Make the piece that joins a mower's cutting disc to its motor shaft, 20,000 a year. Measured down from the shaft's shoulder, which is 10 mm across, the 8 mm shaft is 12 mm long and ends in an M4 thread; its 2 mm key is 10 mm long and stands 0.85 mm proud. The disc is 3 mm thick, has a 16.2 mm centre hole and three M4 clearance holes on a 14.5 mm radius, and must hang with its upper face 9 mm below the shoulder. It turns at 3,000 rpm with up to 0.37 N m, in wet grass. Fixed screw heads reach down level with the shoulder between 16 and 24 mm radius.

At 3,000 rpm the disc must run true, so its seat, its pilot and the bore should be cut in one chucking. That points to a turned piece, and 6061-T6 aluminium is light and stands wet grass.

A flange of 40 mm, 5 mm thick, carries the disc from above and has three M4 threads right through it. Below it a 16 mm boss centres the disc. The flange's top stays 4 mm under the fixed screw heads.

The hub is 12.5 mm long on a 12 mm shaft. A washer and screw at the end therefore clamp it against the shoulder and don't bottom on the shaft.

The key takes 0.37 / 0.004 = 93 N on 10 × 0.85 mm, about 11 MPa, which is little for this alloy. The keyway is 1 mm deep and broached right through.

The part in CadQuery (millimetres):

```python
"""Disc hub, about the shaft's axis. z points up; the shaft's shoulder lies at z = 89 and the disc's upper face at z = 80."""

import math
import cadquery as cq

DISC_SEAT = 80
DISC_SCREW_R = 14.5
HUB_D, HUB_T, HUB_BOSS_D, HUB_Z, SPINDLE_D, KEY_W = 40, 5, 16, (76.5, 89), 8, 2


def polar(radius, degrees, x=0, y=0):
    return x + radius * math.cos(math.radians(degrees)), y + radius * math.sin(math.radians(degrees))


DISC_SCREWS = [polar(DISC_SCREW_R, 60 + 120 * k) for k in range(3)]

z0, z1 = HUB_Z
r, boss, bore = HUB_D / 2, HUB_BOSS_D / 2, SPINDLE_D / 2
hub = (
    cq.Workplane("XZ")
    .polyline([(bore, z0), (boss - 0.5, z0), (boss, z0 + 0.5), (boss, DISC_SEAT), (r, DISC_SEAT), (r, DISC_SEAT + HUB_T), (boss, DISC_SEAT + HUB_T), (boss, z1 - 0.5), (boss - 0.5, z1), (bore + 0.5, z1), (bore, z1 - 0.5)])
    .close()
    .revolve(360, (0, 0, 0), (0, 1, 0))
)
bottom = cq.Workplane("XY", origin=(0, 0, z0))
screw_holes = bottom.pushPoints(DISC_SCREWS).circle(2).extrude(z1 - z0)
keyway = bottom.box(bore + 1, KEY_W, z1 - z0, centered=(False, True, False))  # keyway, DIN 6885

result = hub.cut(screw_holes).cut(keyway)
```
